Design the right front arm of a folding quadcopter, 20,000 a year. It turns 117° on an upright 3.95 mm pin; lengths run from the pin's axis, heights from the ground. The root turns between a shelf at 60.2 mm and a steel plate at 75.6 mm. The nose cover's lower edge, at 74.6 mm, hangs over the arm as far as 28 mm out when it is folded. The root houses a sliding hexagonal cam, 9 mm across flats with a corner along the arm, whose back rises 1.6 mm from 62.5 mm, and above it an 8.4 mm spring, 11.7 mm long, pushing up with 75 N. Stops, 5.6 mm from the centreline, meet the front face 7.6 to 11.8 mm out and the rear face 20 to 24 mm out. The motor's 22 mm base sits 132 mm out at 66.5 mm, on three M2 screws on a 16 mm circle; it lifts 6.5 N. Below it come a 15.8 mm wide lamp lens, facing outward at 56.3 to 61.5 mm, and a leg, screwed on at 54.5 mm. Three 1.4 mm motor leads and three thinner ones run hidden and leave rearward beside the pin.

Thrust bends the root with 0.86 N·m, and the leads need a covered way, so the arm is a channel, open below, with 1.3 mm walls. It is moulded in PA6-GF30 in a two-plate mould parted along the lower edge; the open side lets the core out, and a separate strip closes it later.

The barrel is 12.8 mm across and leaves about 1.8 mm round the spring's bore. Its cap reaches up to the plate, with a 1.4 mm roof for the spring to push on.

The leads leave through a notch in the rear wall, 7.3 to 11.4 mm from the pin. Only the front wall and the roof carry there, so the walls are 2.8 mm thick at the root and the roof over the notch is 3.6 mm. Together they form an L, which also bends sideways under the thrust, so the stress at the wall's lower edge is about 10 MPa. Beyond the stops the walls thin again to save mass.

The motor sits in a shallow recess on a 1.5 mm floor, with a relief for its shaft end and a hole for its leads. A raised frame surrounds the lamp's notch.

The model, in CadQuery:

```python
"""Front arm right."""

import math
import cadquery as cq

WALL = 1.5  # the shelf, and the floor under the motor
THIN = 1.3  # the arm's walls
DRAFT = 1.0
BORE_DRAFT = 0.6  # ribs, bosses and pockets
SHUT_DRAFT = 3  # edges of notches, where a mould's halves shut on each other
CORNER_R = 0.6
PLAY = 0.1
SMALL_BOSS_D = 3.6
SMALL_PILOT_D = 1.4
SHELF_Z = 58.7  # underside of the nose
SHELF_TOP = SHELF_Z + WALL
PIN_BORE = 4.1
RUNNING = 0.15  # play of a greased cam in a moulding
CAM_AF = 9
RAMP = 0.029  # mm of lift a degree: helical flanks of 26 degrees at the middle of a hinge cam's teeth
HINGE_CREST = 3
FOLD_RANGE = 117
FOLD_CREST = FOLD_RANGE / 2  # from the open stop
FOLD_LIFT = RAMP * (FOLD_CREST - HINGE_CREST)
FOLD_FLOOR = 1.4
SWING_SPRING_L = 11.7
ARM_W, ARM_CHAMFER, BARREL_D, POD_D = 11.4, 0.7, 12.8, 26.4
FRONT_L = 132
FRONT_ROOT_Z = 74.15
HINGE_PLATE_Z, BARREL_CAP_D, BARREL_FOOT_DRAFT = 75.6, 11.2, 20  # the front barrel reaches from the shelf up into the nose cover
FRONT_CAM_Z = HINGE_PLATE_Z - FOLD_FLOOR - SWING_SPRING_L  # back of the sliding cam
FRONT_TOP = [(0, FRONT_ROOT_Z), (28, FRONT_ROOT_Z), (36, 79.8), (96, 77), (112, 69.2), (FRONT_L, 68)]
FRONT_BOTTOM = [(0, 61), (35, 61), (40, 59), (82, 58), (117, 54.5), (FRONT_L, 54.5)]
FRONT_SEAT_Z = 66.5
FRONT_COVER_SCREWS, FRONT_POD_SCREWS = (46, 100), (82, 205)  # s; degrees round the pod
POD_RIM_H = 2.5
POD_SCREW_R = 8.8
LEAD_NOTCH = (6.6, 11.4)  # s; the leads leave the arm here, on its rear side
FRONT_NOTCH_Z = 70.5
ROOT_WALL, ROOT_END = 2.8, (28, 35)  # the front arm's walls where they meet the stops, and the s between which they thin again
LENS_W, LENS_Z = 15.8, (56.3, 61.5)
MOTOR_BASE_D = 22
MOTOR_SCREW_R = 8
MOTOR_LEAD_R = 9
CUP_H = 2.7  # a screw's cup in a wire cover
FAR = 150

foot_z, low = FRONT_BOTTOM[-1][1], FRONT_BOTTOM[0][1]
centre = (FRONT_L, 0)


def lean(height, draft=DRAFT):
    return abs(height) * math.tan(math.radians(draft))


def polar(radius, angle, at=(0, 0)):
    return at[0] + radius * math.cos(math.radians(angle)), at[1] + radius * math.sin(math.radians(angle))


def rectangle(x0, x1, y0, y1):
    return [(x0, y0), (x1, y0), (x1, y1), (x0, y1)]


def hexagon(across_flats):
    return [polar(across_flats / math.sqrt(3), 60 * k) for k in range(6)]


def inset(outline, by):
    """The outline with each side moved inward."""
    ring = [cq.Vector(*p) for p in outline]
    sides = list(zip(ring, ring[1:] + ring[:1]))
    sense = math.copysign(1, sum(a.cross(b).z for a, b in sides))
    normals = [cq.Vector(0, 0, sense).cross(b - a).normalized() for a, b in sides]
    return [(p + (m + n) * (by / (1 + m.dot(n)))).toTuple()[:2] for p, m, n in zip(ring, normals[-1:] + normals, normals)]


def height_at(line, s):
    (s0, z0), (s1, z1) = next((pair for pair in zip(line, line[1:]) if s <= pair[1][0]), line[-2:])
    return z0 + (z1 - z0) * (s - s0) / (s1 - s0)


def prism(outline, z0, z1, draft=DRAFT):
    """The outline at z0, narrowing toward z1; a negative draft widens it."""
    base = [cq.Vector(x, y, z0) for x, y in outline]
    end = [cq.Vector(x, y, z1) for x, y in inset(outline, lean(z1 - z0, draft))]
    sides = [list(corners) for corners in zip(base, base[1:] + base[:1], end[1:] + end[:1], end)]
    faces = [cq.Face.makeFromWires(cq.Wire.makePolygon(corners, close=True)) for corners in [base, end, *sides]]
    return cq.Workplane(obj=cq.Solid.makeSolid(cq.Shell.makeShell(faces)))


def post(d, z0, z1, draft=BORE_DRAFT, at=(0, 0)):
    """A round post of diameter d at z0, narrowing toward z1; a negative draft widens it."""
    (bottom, r0), (top, r1) = sorted([(z0, d / 2), (z1, d / 2 - lean(z1 - z0, draft))])
    base = cq.Vector(at[0], at[1], bottom)
    if draft:
        return cq.Workplane(obj=cq.Solid.makeCone(r0, r1, top - bottom, base))
    return cq.Workplane(obj=cq.Solid.makeCylinder(r0, top - bottom, base))


def across_y(outline, reach=FAR):
    """An outline in (x, z), drawn out to both sides."""
    return cq.Workplane("XZ", origin=(0, reach, 0)).polyline(outline).close().extrude(2 * reach)


def shoulders(solid, above):
    """The edges that run along the solid's sides, above a height."""
    return solid.edges().filter(
        lambda e: e.startPoint().y * e.endPoint().y > 0 and min(e.startPoint().z, e.endPoint().z) > above
    )


def under_arm():
    """What lies under the arm's lower edge."""
    return across_y([(-FAR, low), *FRONT_BOTTOM[1:-1], (2 * FAR, foot_z), (2 * FAR, -20), (-FAR, -20)])


def beam(depth, start):
    """The arm between start and the pod's wall as a solid, depth under its skin."""
    end = FRONT_L - (POD_D / 2 + 0.4 if depth else POD_D / 2 - 1.5)
    w = ARM_W / 2 - depth + lean(1)
    side = [(s, z - 1.1 * depth) for s, z in FRONT_TOP] + [(FRONT_L, foot_z - 1), (0, foot_z - 1)]
    solid = (
        across_y(side, ARM_W)
        .edges("|Y").filter(lambda e: 50 < e.Center().x < FRONT_L - 1).fillet(25)
        .edges("|Y").filter(lambda e: 1 < e.Center().x < 40).fillet(2)
        .intersect(prism(rectangle(start, end, -w, w), foot_z - 1, 90))
    )
    if not depth:
        return shoulders(solid, foot_z).chamfer(ARM_CHAMFER)
    if depth == THIN:
        return shoulders(solid, foot_z).fillet(CORNER_R)
    return solid


def arm_room():
    """The channel and the pod's hollow, open below."""
    w, ceiling = ARM_W / 2 - THIN + lean(1), FRONT_SEAT_Z - WALL
    return (
        prism(rectangle(FRONT_L - POD_D / 2 - 3, FRONT_L, -w, w), foot_z - 1, ceiling)
        .union(post(POD_D - 2 * THIN + 2 * lean(1), foot_z - 1, ceiling, DRAFT, centre))
        .faces(">Z").edges().fillet(CORNER_R)
        .union(beam(THIN, LEAD_NOTCH[0]))
    )


def root_room():
    """The channel in a front arm's root, between thick walls and under a roof that thickens over the lead notch."""
    narrow_end, wide_start = ROOT_END
    w = ARM_W / 2 - THIN
    narrow = w - ROOT_WALL + THIN
    half = [(LEAD_NOTCH[0], narrow), (narrow_end, narrow), (wide_start, w), (FAR, w)]
    roof = [(0, FRONT_NOTCH_Z), (LEAD_NOTCH[1] + 1, FRONT_NOTCH_Z), (20, FRONT_ROOT_Z - WALL), (narrow_end + 1, FRONT_ROOT_Z - WALL), (wide_start + 2, FRONT_TOP[2][1])]
    room = prism(half + [(s, -t) for s, t in reversed(half)], foot_z, 90).intersect(
        across_y([(0, foot_z), *roof, (roof[-1][0], foot_z)])
    )
    return shoulders(room, foot_z + 1).fillet(CORNER_R)


lead_notch = prism(rectangle(LEAD_NOTCH[0] + 0.7, LEAD_NOTCH[1], 1.5, 8), FRONT_NOTCH_Z, low - 1, -SHUT_DRAFT)
collar = post(BARREL_D, low, SHELF_TOP + RUNNING, BARREL_FOOT_DRAFT)
cap = post(BARREL_CAP_D, FRONT_ROOT_Z, HINGE_PLATE_Z, DRAFT)

# a channel, open below, from the hinge barrel to the motor pod
left = (
    beam(0, 0)
    .union(post(BARREL_D, low, FRONT_ROOT_Z, DRAFT))
    .union(post(POD_D, foot_z, FRONT_SEAT_Z + POD_RIM_H, DRAFT, centre))
    .cut(under_arm())
    .union(collar)
    .union(cap)
    .cut(arm_room())
    .cut(lead_notch)
)

# motor seat
seat = post(MOTOR_BASE_D + 2 * CORNER_R, FRONT_SEAT_Z, FRONT_SEAT_Z + 5, -DRAFT, centre).faces("<Z").edges().fillet(CORNER_R)
left = left.cut(seat)
for angle in (0, 120, 240):
    left = left.cut(post(2.2, FRONT_SEAT_Z - WALL, FRONT_SEAT_Z, 0, polar(MOTOR_SCREW_R, angle, centre)))

# shaft relief, lead hole
left = left.cut(post(6, FRONT_SEAT_Z - WALL, FRONT_SEAT_Z, 0, centre))
left = left.cut(post(4.8, FRONT_SEAT_Z - WALL, FRONT_SEAT_Z + CORNER_R, 0, (FRONT_L - MOTOR_LEAD_R + 0.2, 0)))

# the screws of the wire cover, then those under the pod
for s in FRONT_COVER_SCREWS:
    z = height_at(FRONT_BOTTOM, s) + CUP_H
    boss = post(SMALL_BOSS_D, z, 90, -BORE_DRAFT, (s, 0)).intersect(beam(THIN / 2, 5))
    left = left.union(boss).cut(post(SMALL_PILOT_D, z, z + 6, BORE_DRAFT, (s, 0)))
for angle in FRONT_POD_SCREWS:
    at, z = polar(POD_SCREW_R, angle, centre), foot_z + 1
    boss = post(SMALL_BOSS_D, z, FRONT_SEAT_Z - 1, -BORE_DRAFT, at)
    left = left.union(boss).cut(post(SMALL_PILOT_D, z, z + 6, BORE_DRAFT, at))

# a hexagon for the sliding cam, and a round bore behind it for the spring
step_z = FRONT_CAM_Z + FOLD_LIFT + 3 * PLAY
left = (
    left.cut(prism(hexagon(CAM_AF + RUNNING), step_z, low - 1, -BORE_DRAFT))
    .cut(post(CAM_AF, step_z, HINGE_PLATE_Z - FOLD_FLOOR))
    .cut(post(PIN_BORE, HINGE_PLATE_Z - FOLD_FLOOR, HINGE_PLATE_Z, 0))
)

# frame round the lamp
brow = (
    post(POD_D + 1.2, foot_z, LENS_Z[1] + 1.6, DRAFT, centre)
    .cut(post(POD_D - 1, foot_z, 70, DRAFT, centre))
    .intersect(prism(rectangle(FRONT_L, FRONT_L + POD_D, -LENS_W / 2 - 1.1, LENS_W / 2 + 1.1), foot_z, 70))
)
lens_w = LENS_W / 2 + PLAY
lens_notch = prism(rectangle(FRONT_L + 5, FRONT_L + POD_D, -lens_w, lens_w), foot_z - 1, LENS_Z[1] + PLAY, SHUT_DRAFT)
left = left.union(brow).cut(lens_notch)

walls = (
    beam(THIN / 2, 5.5)
    .intersect(cq.Workplane("XY").box(ROOT_END[1] + 1, 2 * FAR, FAR, centered=(False, True, False)))
    .cut(under_arm())
    .cut(root_room())
    .cut(lead_notch)
)
left = left.union(walls)

result = left.mirror("XZ")
```
